A robot's tow hitch turns in two bearings, and the upper one sits in a plate that juts out behind the frame. We need the cross member which that plate is bolted to.

Measure from the frame's centre line and the rear wall's back face. The side plates' inside faces are 177 to each side. The 3 mm rear wall ends right under the new piece. The jutting plate lies on top and reaches 40 ahead of the wall's back face. It has clearance holes for M8 at 20 and 60 to each side, and 6 mm dowels at 40 to each side, all 20 ahead of that face. The bearing's axis is 78 behind the face.

At the hitch's full 590 N, the bearing passes on up to 270 N level, in any direction, and 275 N upward. The bearing must stay in line with the lower one. 100 a year, indoors.

The upward force is the one to watch, because it levers on the screws. The jutting plate tips about its front edge, 20 ahead of the screw line: 275 × (98 + 20) / 20 = 1.6 kN, shared by four M8 screws. That is light for them, provided the thread is long enough.

So the beam is a plain bar of 8 mm S235, 354 × 40, which gives M8 one full diameter of thread. It is laser-cut and tapped. S235 welds to both side plates and along the top of the rear wall, which stops the beam from twisting.

A sideways force at the bearing also tries to turn the plate on its screws. The two dowels, 80 apart, take that. Their holes are a press fit here, and they are reamed through both pieces once the column turns freely, so welding errors don't reach the bearings.

The model, in CadQuery:

```python
"""Rear beam.

The origin is on the floor under the wheel axle, with +y rearward and z up: the rear wall's back face is at y = 103, and its top edge at z = 403.
"""

import cadquery as cq

TIGHT = 0.02  # press fit of the dowels
HALF = 177  # centre to the inside of a side plate
BAR = 8
REAR_Y = 103
BEAM_W, BEAM_Z = 40, 411
BEAM_Y = REAR_Y - BEAM_W / 2
DOWEL_D = 6


def both(points):
    return [(s * p[0], *p[1:]) for s in (1, -1) for p in points]


BRIDGE_HOLES, BRIDGE_DOWELS = both([(20, 0), (60, 0)]), both([(40, 0)])

# Takes the upper bearing's load from the jutting plate, here called the bridge
beam = (
    cq.Workplane("XY", origin=(0, BEAM_Y, BEAM_Z - BAR))
    .rect(2 * HALF, BEAM_W)
    .pushPoints(BRIDGE_HOLES)
    .circle(8 / 2)
    .pushPoints(BRIDGE_DOWELS)
    .circle((DOWEL_D - TIGHT) / 2)
    .extrude(BAR)
)

result = beam
```
